The legs of a camera track's tripods telescope, and the upper half of each leg has two parallel members of this kind. One end is bonded 50 mm deep into a hinged socket and the other 32 mm deep into a bridge; both seats have 22.2 mm bores, and 408 mm lie free between them. A second bridge, also bored 22.2 mm, slides along the free length when the leg is adjusted. In use a member carries up to 400 N along its axis. Crew members will also step on a leg: allow 800 N across the middle of one member. The rig is carried by hand. With twelve a rig, 720 are needed a year.

Drawn round tube fits the bored seats as it comes, so the only work is to saw it to 50 + 408 + 32 = 490 mm and anodise it. An outside diameter of 22 mm leaves 0.2 mm in the seats for the tube's tolerance and the epoxy, and lets the other bridge slide.

The person's foot settles the wall. With 800 N at the middle of 408 mm the moment is 82 N m. A 2 mm wall has a section modulus of 577 mm³, so the stress is 141 MPa, about half the yield of 6061-T6. A 1 mm wall would reach 246 MPa, too near the 276 MPa at which it stays bent.

Along the axis there is plenty in hand: with pinned ends the tube buckles at about 26 kN, against 400 N. It weighs 0.17 kg.

CAD program (CadQuery, mm):

```python
"""Upper tube."""

import cadquery as cq

TUBE_D = 22
TUBE_WALL = 2
UPPER_TUBE_L = 490

result = (
    cq.Workplane("XY")
    .circle(TUBE_D / 2)
    .circle(TUBE_D / 2 - TUBE_WALL)
    .extrude(UPPER_TUBE_L)
)
```
